A welding robot's supply cables rise through a steel tube in its column. The turret above twists them 170 degrees each way, at up to 240 degrees a second. This part keeps them off the steel; one goes into each end of the tube.

- Tube: bore 43 mm, 147 mm long, fixed to the base.
- Cables: 18, 17 and 10 mm and a 6 mm hose, together in a 38 mm circle. They leave both ends at a slant.
- Lower end: screw heads round the mouth leave a 59 mm circle free.
- Upper end: a chamber 60 mm wide, with 84 mm of height above the tube's end. The part must go in from there, after the tube is fitted.
- It must stay put without anything that stands into the cables' way.
- 800 a year, all alike.

The cables rub as they twist, so the liner is acetal, which slides well and doesn't cut their jackets. It is turned from tube.

The bore is 40 mm, which leaves the 38 mm bundle some room. The shank is 43.1 mm, so it is pressed into the 43 mm tube with 0.1 mm of grip. Its first 2 mm taper from 42.4 mm to start it straight.

That grip alone doesn't surely hold the lower liner, which hangs head down. On 43 mm, acetal shrinks about 0.0042 mm per degree more than steel, so 24 degrees of cooling take all of the 0.1 mm, and fewer do once the acetal has crept. So the shank has a bead, 43.6 mm across and 2 mm wide, 8 mm from the head. Its flanks slope, so that it snaps into a groove in the tube. Even with 0.1 mm lost to creep, it takes 119 degrees of cooling to shrink the bead to the tube's 43 mm. The tube's designer is asked to have this groove turned in each end of the bore: 44 mm across and 3 mm wide, starting 7.5 mm from the tube's end.

Cables leave at a slant, so the mouth opens with a 6 mm radius instead of an edge. The head round it is 54 mm wide and 6 mm thick. It stops the liner at the tube's end and clears the screw heads by 2.5 mm all round.

With a head at each end, one long liner couldn't be put in. Two shanks of 73 mm cover 146 of the 147 mm. Each piece is 79 mm long overall, so the upper one just fits the 84 mm above the tube.

CAD program (build123d, mm):

```python
"""J1 liner."""

import math
from functools import cache
from typing import NamedTuple
from build123d import *

class Arcs(list):
    """An outline wrapped counter-clockwise round circles (x, y, r); a negative r is a hollow. Other outlines are corners (x, y, r)."""


class Turned(NamedTuple):
    """A turned piece: outside and inside as (diameter, z) with z rising, and the chamfer of its edges."""
    outside: list
    inside: list = []
    edge: float = 0.5


def polar(r, angle, about=(0, 0)):
    return about[0] + r * math.cos(math.radians(angle)), about[1] + r * math.sin(math.radians(angle))


TUBE_BORE = 43
LINER_BORE, LINER_LENGTH, BELL_D, BELL_R, LINER_GRIP = 40, 73, 54, 6, 0.1  # an acetal liner with a bell mouth is pressed into each end of the tube
LINER_BEAD = (43.6, -10, -8)  # diameter, from, to; it snaps into a groove in the tube, 44 across and 3 wide
J1_LINER = Turned([(TUBE_BORE - 0.6, -LINER_LENGTH), (TUBE_BORE + LINER_GRIP, 2 - LINER_LENGTH), (TUBE_BORE + LINER_GRIP, LINER_BEAD[1]), (LINER_BEAD[0], LINER_BEAD[1] + 1),
                   (LINER_BEAD[0], LINER_BEAD[2] - 0.5), (TUBE_BORE + LINER_GRIP, LINER_BEAD[2]), (TUBE_BORE + LINER_GRIP, 0), (BELL_D, 0), (BELL_D, BELL_R)], [(LINER_BORE, -LINER_LENGTH), (LINER_BORE, BELL_R)], 0.3)


def arcs(shape, inset=0, least=0):
    """The turns of an outline that is moved inward by inset, each as (start, middle, end, signed radius)."""
    if not isinstance(shape, Arcs) and sum(a[0] * b[1] - b[0] * a[1] for a, b in zip(shape, [*shape[1:], shape[0]])) < 0:
        shape = shape[::-1]
    outward = []
    for (x0, y0, r0), (x1, y1, r1) in zip(shape, [*shape[1:], shape[0]]):
        lean = (r0 - r1) / math.hypot(x1 - x0, y1 - y0) if isinstance(shape, Arcs) else 0
        outward.append(math.degrees(math.atan2(y1 - y0, x1 - x0) - math.acos(lean if abs(lean) < 1 - 1e-9 else round(lean))))
    turns = []
    for (x, y, r), before, after in zip(shape, [outward[-1], *outward], outward):
        if isinstance(shape, Arcs):
            centre, radius, sweep = (x, y), r - inset, (after - before) % math.copysign(360, r)
        else:
            sweep = (after - before + 180) % 360 - 180
            way = math.copysign(1, sweep)
            radius = way * max(r - way * inset, least) if r else 0
            centre = polar(-(inset + radius) / math.cos(math.radians(sweep / 2)), before + sweep / 2, (x, y))
        turns.append((*(polar(radius, before + sweep * part, centre) for part in (0, 0.5, 1)), radius))
    return turns


def outline(shape, plane=Plane.XY, inset=0):
    """The sketch of an outline on a plane."""
    turns, edges = arcs(shape, inset, 0.5), []
    for (start, middle, end, radius), following in zip(turns, [*turns[1:], turns[0]]):
        if radius:
            edges.append(Edge.make_three_point_arc(start, middle, end))
        if math.dist(end, following[0]) > 1e-5:
            edges.append(Edge.make_line(end, following[0]))
    return plane.location * Face(Wire(edges))


def spun(profile, r=0):
    """The solid of a closed profile (diameter, z) turned about z, with its corners rounded."""
    with BuildPart() as part:
        revolve(outline([(d / 2, z, r if d else 0) for d, z in profile], Plane.XZ), Axis.Z)
    return part.part


def spin(profile, plane=Plane.XY, mode=Mode.ADD, r=0):
    add(plane.location * spun(profile, r), mode=mode)


def profile(piece):
    """The closed section (diameter, z) of a turned piece, with its square outer corners chamfered."""
    inside = piece.inside or [(0, piece.outside[0][1]), (0, piece.outside[-1][1])]
    corners = [Vector(d / 2, z) for d, z in [*piece.outside, *inside[::-1]]]
    points = []
    for before, corner, after in zip([corners[-1], *corners], corners, [*corners[1:], corners[0]]):
        back, on = before - corner, after - corner
        if corner.X and on.normalized().cross(back.normalized()).Z > 0.99 and min(back.length, on.length) > 2.2 * piece.edge:
            points += [corner + back.normalized() * piece.edge, corner + on.normalized() * piece.edge]
        else:
            points.append(corner)
    return [(round(2 * point.X, 3), round(point.Y, 3)) for point in points]


def turn(piece):
    spin(profile(piece))


@cache
def make_j1_liner():
    with BuildPart() as part:
        turn(J1_LINER)
        revolve(outline([(LINER_BORE / 2 - 1, -1, 0), (LINER_BORE / 2, -1, 0), (LINER_BORE / 2, BELL_R, BELL_R), (BELL_D, BELL_R, 0), (BELL_D, BELL_R + 1, 0), (LINER_BORE / 2 - 1, BELL_R + 1, 0)], Plane.XZ), Axis.Z, mode=Mode.SUBTRACT)
    return part.part


result = make_j1_liner()
```
